This is the coloured front half of a micro quadcopter's canopy. Datum: craft centre, ground z = 0, nose toward -y.

- Frame: one tower at (0, -30), face at z = 29.0, with a centring funnel 3.7 mm wide. A 1.6 mm tapping screw comes up through it and stands 3.9 mm above the face. Front arm roots reach z = 28.9.
- Inside: motor leads loop up to z = 37 near x ±9, y -17. A 2.4 GHz aerial lies beneath.
- Rear half: meets yours along a plan line through x, y = (0, -5.6), (3.8, -5.6), (8.3, 12.6), (15.1, 13.8), (22.4, -2.6), (26, -4.2), mirrored. Its 0.9 mm tongue runs on under your shell and is bonded there. Its black scoop (y -22.8 to -15.3, 5.4 to 7 mm wide) and two windscreens must show through.
- Outside: 140 mm rotor discs centred at x ±83, y -83.

Summers in the sun, frequent tumbles, 100,000 a year.

Sunlight and the aerial choose the material: ASA keeps its colour outdoors and doesn't screen the radio. The shell is injection moulded in orange, in a polished cavity, so it needs no paint.

The wall is 1.05 mm thick. The skirt hangs to z = 18.9 at the nose and steps up to 29.0 over the arm roots, which it clears by at least 0.1 mm. A bead 0.4 mm proud runs along the nose's lower edge.

Three openings show the black parts beneath: one for the scoop and two for the windscreens. The scoop's opening and the seam are cut back by 0.1 mm, so that the halves go together without forcing.

A single boss, 3.5 mm across, drops into the tower's funnel. Its 1.3 mm pilot is 4.8 mm deep, so the screw, which enters by 3.9 mm, can't bottom. The bonded tongue holds the rest of the shell.

The part in build123d (millimetres):

```python
"""Canopy front."""

from functools import cache
from build123d import *

LEAD_IN = 0.3
SCREW_D = 1.6
SCREW_L = 5.0
PILOT_D = 1.3
SCREW_BOSS_D = 3.5
CANOPY_FRONT_SCREW = (0, -30.0)
TOWER_TOP = 29.0
SKIN = [
    ((0, -46.7), (0, -45.3, 21.6), (0, -43.8, 27.5), (0, -40.6, 29.1), (0, -27.3, 38.0), (0, -17.0, 41.3)),
    ((5.3, -45.5), (5.2, -44.1, 21.6), (5.2, -42.5, 27.4), (4.5, -39.6, 29.1), (3.4, -27.2, 37.9), (2.0, -16.8, 41.3)),
    ((10.0, -42.2), (9.8, -41.0, 21.6), (9.6, -39.4, 27.6), (8.3, -36.8, 29.6), (6.4, -26.5, 37.8), (3.8, -16.3, 41.2)),
    ((13.2, -39.4), (12.8, -38.3, 21.6), (12.2, -36.0, 28.0), (10.7, -33.4, 30.4), (8.2, -25.3, 38.0), (4.8, -15.7, 41.2)),
    ((14.1, -41.3), (14.1, -40.5, 21.8), (14.4, -36.2, 29.0), (12.0, -31.0, 30.9), (9.3, -24.2, 38.2), (5.3, -15.1, 41.2)),
    ((16.5, -40.5), (16.4, -39.8, 22.4), (16.8, -34.8, 30.2), (13.0, -28.6, 31.5), (10.1, -22.9, 38.5), (5.7, -14.4, 41.2)),
    ((19.8, -35.7), (19.6, -35.2, 28.4), (19.0, -31.7, 32.4), (13.9, -25.8, 32.1), (10.7, -21.2, 38.9), (6.0, -13.4, 41.3)),
    ((22.7, -28.0), (22.3, -27.8, 29.5), (21.4, -26.0, 34.4), (14.8, -21.5, 33.1), (11.4, -18.3, 39.4), (6.4, -11.5, 41.4)),
    ((24.7, -19.0), (24.3, -19.0, 30.0), (23.2, -18.0, 35.0), (15.3, -15.5, 34.0), (11.9, -13.5, 40.0), (6.7, -8.5, 41.6)),
    ((24.6, -10.0), (24.2, -10.0, 30.0), (22.6, -9.5, 33.8), (15.8, -8.0, 34.8), (12.3, -7.0, 40.5), (6.8, -4.5, 41.7)),
    ((23.9, -1.0), (23.5, -1.0, 29.8), (21.4, -1.0, 32.8), (16.3, 0, 36.4), (12.6, 0, 40.8), (7.0, 0, 41.8)),
    ((24.0, 8.0), (23.6, 8.0, 30.0), (22.0, 8.0, 34.6), (16.5, 8.0, 37.4), (12.8, 8.0, 40.9), (7.0, 6.0, 41.8)),
    ((24.0, 16.0), (23.6, 16.0, 30.4), (22.9, 16.0, 36.8), (16.3, 15.0, 37.3), (12.8, 15.0, 40.6), (6.8, 11.0, 41.6)),
    ((22.9, 27.0), (22.5, 26.9, 30.4), (22.0, 26.6, 36.8), (14.8, 25.0, 37.2), (11.6, 24.0, 39.9), (6.0, 17.0, 41.1)),
    ((19.3, 35.7), (19.0, 35.4, 30.4), (18.5, 34.9, 35.8), (12.5, 34.0, 36.9), (10.0, 32.5, 39.0), (4.8, 22.0, 40.7)),
    ((11.0, 40.9), (10.9, 40.5, 30.4), (10.5, 39.4, 35.8), (8.0, 37.6, 37.2), (6.0, 35.0, 38.9), (2.8, 24.0, 40.5)),
    ((0, 42.7), (0, 42.3, 30.4), (0, 40.2, 35.8), (0, 38.2, 37.3), (0, 35.6, 38.9), (0, 24.5, 40.5)),
]
SKIN_BASE, SKIN_LIP, SKIN_CROWN = 17.0, 20.4, 42.0
CANOPY_WALL = 1.05
SEAM_GAP = 0.1
SKIRT = [(-70.0, 18.9), (-36.0, 18.9), (-33.9, 27.6), (-33.4, 28.6), (-32.3, 29.0), (15.0, 29.0), (22.0, 30.6), (30.0, 31.0), (36.0, 30.2), (70.0, 30.2)]  # y, z
SEAM = [(3.8, -5.6), (8.3, 12.6), (15.1, 13.8), (22.4, -2.6), (26.0, -4.2)]
NOSE_LIP, NOSE_LIP_TOP, NOSE_LIP_PROUD = 12.6, 20.7, 0.4  # a bead along the nose's edge, between the fenders
SCOOP = [(2.7, -22.8), (3.5, -15.3)]
SCREEN_UPPER = [(2.6, -27.7), (6.4, -26.3), (9.6, -23.2), (11.3, -17.5), (11.8, -10.0), (11.8, -1.0), (11.6, 9.0)]
SCREEN_LOWER = [(3.7, -40.0), (6.6, -38.0), (9.8, -34.3), (13.0, -27.6), (14.6, -19.4), (15.0, -11.3), (14.6, -1.0), (13.8, 8.6)]
UP = (Align.CENTER, Align.CENTER, Align.MIN)


def steps(first, last, count):
    return [first + (last - first) * i / count for i in range(count + 1)]


def about_y(half):
    return [*half, *((-x, y) for x, y in reversed(half) if x)]


def outline(points, plane=Plane.XY, radius=0.0, grow=0.0):
    """A polygon on a plane, grown all round and with rounded corners."""
    turn = sum(a[0] * b[1] - a[1] * b[0] for a, b in zip(points, [*points[1:], points[0]]))
    with BuildSketch(plane) as sketch:
        Polygon(*(points if turn > 0 else points[::-1]), align=None)
        if grow:
            offset(amount=grow, kind=Kind.INTERSECTION)
        if radius:
            fillet(sketch.vertices(), radius)
    return sketch.sketch


def level(z):
    return Plane.XY.offset(z)


def band(xs, ys, z):
    """A level rectangle between two X and two Y."""
    return outline([(xs[0], ys[0]), (xs[1], ys[0]), (xs[1], ys[1]), (xs[0], ys[1])], level(z))


def pilot_hole(depth):
    """A tapping screw's pilot with its lead-in, rising from the origin."""
    with BuildPart() as hole:
        Cylinder(PILOT_D / 2, depth, align=UP)
        Cone(SCREW_D / 2 + 0.05, PILOT_D / 2, LEAD_IN, align=UP)
    return hole.part


@cache
def skin(grow=0.0):
    """The canopy's body as a solid, grown or shrunk along its normals."""
    half = []
    for (x, y), waist, shoulder, belt, edge, roof in SKIN:
        lip = (x * 0.995, y * 0.997, SKIN_LIP)
        crown = (0.3 * roof[0], 2 + 0.3 * (roof[1] - 2), SKIN_CROWN)
        half.append([Vector(p) for p in ((x, y, SKIN_BASE), lip, waist, shoulder, belt, edge, roof, crown)])
    net = half + [[Vector(-p.X, p.Y, p.Z) for p in line] for line in half[-2:0:-1]]
    count, last = len(net), len(net[0]) - 1

    def facet(j, i):
        a, b = net[j % count], net[(j + 1) % count]
        return (b[i + 1] - a[i]).cross(a[i + 1] - b[i]).normalized()

    def moved(j, i):
        if i == last:
            return net[j][i] + Vector(0, 0, grow)
        normals = [facet(j - a, max(i - b, 0)) for a in (0, 1) for b in (0, 1)]
        normals = normals if i else [Vector(n.X, n.Y, 0).normalized() for n in normals]
        mean = sum(normals, Vector()).normalized()
        return net[j][i] + mean * (grow * 4 / sum(n.dot(mean) for n in normals)) + Vector(0, 0, 0 if i else grow)

    def blend(points, s):
        """The point at s on the chain of parabolas that the points span."""
        k = min(int(s), len(points) - 3)
        a, b, c, s = *points[k:k + 3], s - k
        return (a + b) * (0.5 * (1 - s) ** 2) + b * (2 * s * (1 - s)) + (b + c) * (0.5 * s * s)

    lines = [[moved(j, i) for i in range(last + 1)] for j in range(count)]
    # a point halfway on either side keeps the shoulder and the belt crisp
    lines = [[a * 2 - b, b, c, (c + d) / 2, d, (d + e) / 2, e, e + (f - e) * 0.4, f, g, h * 2 - g] for a, b, c, d, e, f, g, h in lines]
    rings, spans = [], len(lines[0]) - 2
    for s in steps(0, spans, 4 * spans):
        ring = [blend(line, s) for line in lines]
        points = [blend([ring[-1], *ring, ring[0]], k / 2 + 0.5 if k < 2 * count - 1 else 0) for k in range(2 * count)]
        points = points[count:] + points[:count]
        rings.append(Wire([Edge.make_spline(points, periodic=True, parameters=list(range(2 * count + 1)))]))
    return Solid.make_loft(rings)


def under_skirt():
    with BuildPart() as part:
        extrude(outline([*SKIRT, (SKIRT[-1][0], 0), (SKIRT[0][0], 0)], Plane.YZ), 50, both=True)
    return part.part


def behind_seam(grow):
    with BuildPart() as part:
        extrude(outline(about_y([*SEAM, (30, SEAM[-1][1]), (30, 50)]), level(15), grow=grow), 30)
    return part.part


def screens(gap=0.0):
    """The two windscreen openings; with a gap, the panes in them."""
    def edge(points, turn):
        line = Edge.make_spline([Vector(p) for p in points])
        end = 2 * gap / line.length
        return Spline([line @ s + (line % s).rotate(Axis.Z, turn) * gap for s in steps(end, 1 - end, 14)])
    with BuildPart() as part:
        with BuildSketch(level(25)):
            with BuildLine():
                upper, lower = edge(SCREEN_UPPER, -90), edge(SCREEN_LOWER, 90)
                Line(upper @ 0, lower @ 0)
                Line(upper @ 1, lower @ 1)
            make_face()
        extrude(amount=20, dir=(0, 0, 1))
        mirror(about=Plane.YZ)
    return part.part


with BuildPart() as boss:
    with Locations((*CANOPY_FRONT_SCREW, TOWER_TOP)):
        Cone(SCREW_BOSS_D / 2, SCREW_BOSS_D / 2 + 0.1, 10, align=UP)
        add(pilot_hole(SCREW_L - 0.2), mode=Mode.SUBTRACT)
    add(skin(-CANOPY_WALL / 2), mode=Mode.INTERSECT)
with BuildPart() as lip:
    extrude(band((-NOSE_LIP, NOSE_LIP), (-50, -35), SKIN_BASE + 1), NOSE_LIP_TOP - SKIN_BASE - 1)
    add(skin(NOSE_LIP_PROUD), mode=Mode.INTERSECT)
with BuildPart() as canopy:
    add(skin())
    add(lip.part)
    add(skin(-CANOPY_WALL), mode=Mode.SUBTRACT)
    add(under_skirt(), mode=Mode.SUBTRACT)
    add(behind_seam(SEAM_GAP), mode=Mode.SUBTRACT)
    extrude(outline(about_y(SCOOP), level(36), 0.5, SEAM_GAP), 8, mode=Mode.SUBTRACT)
    add(screens(), mode=Mode.SUBTRACT)
    add(boss.part)

result = canopy.part
```
